Inside a robot's wrist, two gear shafts lie side by side, each in a pair of angular-contact bearings. The bearings' outer rings must be clamped against the floors of their seats.

- Outer rings: 32 mm across, centres 35 mm apart, both standing 2 mm out of the aluminium casting.
- A gear hub, 22 mm across, turns in the middle of each.
- Gears 34 mm across turn 11 mm in front of the rings.
- Beside each bearing, 25 mm from its centre, runs an 8 mm shaft.
- Thrust: up to 1.7 kN on one shaft, in both directions.
- Oil bath. Access is only from the front, down a long tunnel.
- One set of bearings per robot, 1,500 robots a year.

With the rings only 3 mm apart there is no room for two separate retainers, so one plate holds both. I cut it by laser from 5 mm C45, then tumble and blacken it, which is enough in oil.

Two 25 mm holes let the gear hubs turn with 1.5 mm clearance. Round each hole the plate still covers 3.5 mm of the bearing's outer ring.

Two M5 screws stand midway between the bearings, 12.5 mm to either side of the line through their centres. There they are close to both rings, and a long key reaches them down the tunnel before the gears go on. Together they pull about 20 kN, far above the 1.7 kN thrust. The plate bears on the rings alone, 2 mm clear of the casting.

Plate and screw heads take 10 of the 11 mm before the gears. The outline, 67 mm long and about 37 wide, narrows to rounded ends and clears the neighbouring shafts.

The model, in CadQuery:

```python
"""Bearing clamp."""

import math
import cadquery as cq

CLEAR = {3: 3.4, 4: 4.5, 5: 5.5, 6: 6.6, 8: 9, 10: 11, 12: 13.5, 16: 18}

J5_PINION_AT, J6_PINION_AT = (-70, 20), (-71.5, -15)
PINION_GAP = math.dist(J5_PINION_AT, J6_PINION_AT)
CLAMP_T = 5
CLAMP_SPOTS = [(0, -12.5), (0, 12.5)]
CORNERS = [(-33.5, -13.5), (0, -19), (33.5, -13.5), (33.5, 13.5), (0, 19), (-33.5, 13.5)]

result = (
    cq.Workplane("XY")
    .polyline(CORNERS)
    .close()
    .extrude(CLAMP_T)
    .edges("|Z and (<X or >X)")
    .fillet(15.5)
    .edges("|Z and (<Y or >Y)")
    .fillet(20)
    .faces(">Z")
    .workplane(origin=(0, 0, CLAMP_T))
    .pushPoints(CLAMP_SPOTS)
    .hole(CLEAR[5])
    .faces(">Z")
    .workplane(origin=(0, 0, CLAMP_T))
    .polarArray(round(PINION_GAP) / 2, 0, 360, 2)
    .hole(25)
)
```
